We need the service lid of a 1U server: it slides back 10 mm, lifts off without tools and leaves nothing loose. x is from the middle, y from the ears' face, z from the underside.

- Side walls: outsides at x = ±217.6, with L-slots for 4 mm necks, locked at y = 200, 420 and 615, z = 36.5.
- Fixed front lid: ends at y = 163. Its tabs reach under this one to y = 173 at x = -199 to -179, -128 to -72, -23 to 33 and 82 to 133.
- Rear wall: outside at y = 666, M3 thread at x = 103.5, z = 36.
- Rear left corner: a guard runs back to y = 676.5, x = -216.6 to -201.
- Catch: a flat spring fixed underneath at y = 220. Its 17 mm button, with a rim 1.1 thick and a 12 mm stem, sits at x = -189, y = 185, and its rim moves up to 1.5.
- Grip: a rubber pad, 25.8 square and 1 thick, at x = 187, y = 192.

Fans at y = 224 want extra air from above. Limits: 438 wide, z = 43.4. 4,000 a year.

Sliding then lifting means the lid must be held at its front, sides and rear, and freed everywhere by the same 10 mm. Four stepped tabs reach 6.8 mm under the front lid, between that lid's tabs. The skirts have six countersunk holes for headed studs that run in the walls' slots. A lip folds down behind the rear wall, with a tongue for a captive thumbscrew.

Nothing may stand above z = 43.4, so the catch's button sits in a pressed well 2.6 mm deep, which also stops it. The grip pad lies in a dish 1 mm deep. A strip at the rear left runs on over the corner guard.

Ahead of the fans, 168 holes of 3.5 mm give 168 x 9.6 = 1,600 mm² for air. The material is 1 mm galvanised sheet, punched and then bent, which suits 4,000 large sheets a year.

The part in CadQuery (millimetres):

```python
"""Main cover."""

import math

import cadquery as cq

WIDTH, HEIGHT, DEPTH = 438, 43.4, 676.5
T = 1
BEND = 1
PLAY = 0.2
RELIEF = 1.2
LID = HEIGHT - T  # underside of the covers
REAR = 666
SINK_D, HOLE = 4.6, 3.2  # countersink and hole for the catch spring's rivets and the skirts' studs
SEAM = 163
SKIRT = 32.4
COVER_STUD_Y, COVER_STUD_Z = (200, 420, 615), 36.5
KEY_X = -189
KEY_Y = 185
KEY_D = 17
KEY_STEM = 12
KEY_WELL = 2.6
LEAF_ROOT = 211
PAD_X, PAD_Y, PAD = 187, 192, 26
KNOB_X, KNOB_Z = 103.5, 36
REAR_PILOT = 5.5


def about(middle, size):
    return middle - size / 2, middle + size / 2


def block(x, y, z):
    """A box between two values on each axis."""
    size = [b - a for a, b in (x, y, z)]
    return cq.Workplane("XY").box(*size, centered=False).translate((x[0], y[0], z[0]))


def joggled_tab(a, b, edge, reach):
    """A tab that steps down from a cover's edge and reaches under the next cover."""
    mid, low = LID + T / 2, LID - T / 2 - 0.3
    h = T / 2
    miter = h * math.tan(math.atan2(mid - low, 7.5) / 2)
    bends = [
        (edge + 9 - miter, mid + h, BEND + T),
        (edge + 1.5 - miter, low + h, BEND),
        (edge + 1.5 + miter, low - h, BEND + T),
        (edge + 9 + miter, mid - h, BEND),
    ]
    points = [
        (edge + 12, mid + h),
        bends[0][:2],
        bends[1][:2],
        (edge - reach, low + h),
        (edge - reach, low - h),
        bends[2][:2],
        bends[3][:2],
        (edge + 12, mid - h),
    ]
    tab = cq.Workplane("YZ", origin=(a, 0, 0)).polyline(points).close().extrude(b - a)
    for y, z, r in bends:
        corner = cq.selectors.NearestToPointSelector(((a + b) / 2, y, z))
        tab = tab.edges(corner).fillet(r)
    return tab


# channel with its skirts
length = (SEAM + PLAY, REAR - T)
cover = (
    block((-WIDTH / 2, WIDTH / 2), length, (SKIRT, HEIGHT))
    .edges("|Y and >Z")
    .fillet(BEND + T)
    .cut(
        block((T - WIDTH / 2, WIDTH / 2 - T), length, (SKIRT, LID))
        .edges("|Y and >Z")
        .fillet(BEND)
    )
)

# joggled tabs along the seam
edge = SEAM + PLAY
for a, b, reach in [(-172, -135, 7), (-65, -30, 7), (40, 75, 7), (140, 170, 7)]:
    cover = cover.cut(block((a - RELIEF, b + RELIEF), (edge, edge + 11), (LID, HEIGHT)))
    cover = cover.union(joggled_tab(a, b, edge, reach))

# rear lip and the plate for the knob
lip = (-185, KNOB_X + 6)
cover = cover.union(
    block(lip, (REAR - 5, REAR + T), (38.8, HEIGHT))
    .edges("|X and >Y and >Z")
    .fillet(BEND + T)
    .cut(
        block(lip, (REAR - 5, REAR), (38.8, LID))
        .edges("|X and >Y and >Z")
        .fillet(BEND)
    )
)
cover = cover.union(block(about(KNOB_X, 12), (REAR, REAR + T), (KNOB_Z - 5.5, 39)))
cover = cover.union(
    block((2 - WIDTH / 2 + RELIEF, -188), (REAR - T, DEPTH), (LID, HEIGHT))
)  # over the corner guard

# vent band
vents = [(5 * i + 2.5 * (k % 2), KEY_Y + 4.3 * k) for i in range(-28, 28) for k in (-1, 0, 1)]
top = cq.Workplane("XY", origin=(0, 0, HEIGHT))
cover = cover.copyWorkplane(top).pushPoints(vents).hole(3.5, 2 * T)

# pilot hole of the knob
cover = cover.copyWorkplane(cq.Workplane("XZ", origin=(KNOB_X, REAR, KNOB_Z))).hole(REAR_PILOT, 2 * T)

# countersinks of the leaf's rivets and the studs in both skirts
cover = (
    cover.copyWorkplane(top)
    .pushPoints([(KEY_X + x, LEAF_ROOT + 9) for x in (-4.5, 4.5)])
    .cskHole(HOLE, SINK_D, 90, 2 * T)
    .copyWorkplane(cq.Workplane("YZ", origin=(WIDTH / 2, 0, 0)))
    .pushPoints([(y, COVER_STUD_Z) for y in COVER_STUD_Y])
    .cskHole(HOLE, SINK_D, 90, 2 * T)
    .copyWorkplane(cq.Workplane("ZY", origin=(-WIDTH / 2, 0, 0)))
    .pushPoints([(COVER_STUD_Z, y) for y in COVER_STUD_Y])
    .cskHole(HOLE, SINK_D, 90, 2 * T)
)

# dish
dish = (
    block(about(PAD_X, PAD + 2 * T), about(PAD_Y, PAD + 2 * T), (LID - T, HEIGHT))
    .edges("|Z")
    .fillet(5 + T)
    .faces("<Z")
    .edges()
    .chamfer(T)
)
cover = cover.union(dish).cut(dish.translate((0, 0, T)))

# well of the key
well_r = (KEY_D + 0.6) / 2
well = cq.Workplane(
    obj=cq.Solid.makeCone(
        well_r + KEY_WELL, well_r, KEY_WELL, cq.Vector(KEY_X, KEY_Y, LID), cq.Vector(0, 0, -1)
    )
)
cover = cover.union(well).cut(well.translate((0, 0, T)))
cover = cover.copyWorkplane(top).pushPoints([(KEY_X, KEY_Y)]).hole(KEY_STEM + 0.8, 5)

result = cover
```
